Flat aluminium links, 1.52 mm thick with a reamed 4.0 mm hole at each end, connect a robot's two servo arms to its kicker and camera levers. At every end the link must swing freely on the arm or lever beside it, which offers a flat face with an M2 thread. The joint must not clamp the link, let it slip off or rattle, because its play shows up as play in the camera's aim. A stalled servo pulls the link with up to 26 N. The joints run dry indoors and are taken apart by hand for experiments. With four in each robot, 80 are needed a year.

The link has to turn on something that is itself clamped tight, so this is a small flanged sleeve that a countersunk M2 screw pulls against the lever. It is turned, drilled and parted off in one chucking.

Brass C360 runs dry against the aluminium link. The pressure is low: 26 N / (3.96 x 1.52 mm) = 4.3 MPa.

The sleeve is 3.96 mm across, which leaves 0.04 mm in the link's hole. It is 1.70 mm long under the flange, 0.18 mm more than the link's thickness. However hard the screw is tightened, the link stays free.

The flange, 5.5 mm across and 1 mm thick, keeps the link on. The screw's head sinks into it, in a 4.48 mm countersink that leaves a rim of 0.5 mm. The 2.1 mm bore fits the screw closely, so the sleeve sits where the thread is.

CAD program (OpenSCAD, mm):

```openscad
// Link bush. A screw clamps it to the lever, and the link runs on it.

$fn = 96;

SHEET = 1.52;
M2_SINK = 4.48;
LINK_BORE = 4;
LINK_PLAY = 0.09;
BUSH_FLANGE_D = 5.5;
BUSH_FLANGE = 1;
BUSH_BORE = 2.1;
BUSH_SHOULDER = SHEET + 2 * LINK_PLAY;
RUNNING_PLAY = 0.04;
BUSH_D = LINK_BORE - RUNNING_PLAY;
BUSH_LENGTH = BUSH_SHOULDER + BUSH_FLANGE;
eps = 0.01;

module bush() {
    difference() {
        union() {
            cylinder(d = BUSH_D, h = BUSH_LENGTH);
            translate([0, 0, BUSH_SHOULDER])
                cylinder(d = BUSH_FLANGE_D, h = BUSH_FLANGE);
        }
        translate([0, 0, -eps])
            cylinder(d = BUSH_BORE, h = BUSH_LENGTH + 2 * eps);
        // 90 degree countersink
        translate([0, 0, BUSH_LENGTH - M2_SINK / 2])
            cylinder(r1 = 0, r2 = M2_SINK / 2 + eps, h = M2_SINK / 2 + eps);
    }
}

bush();
```
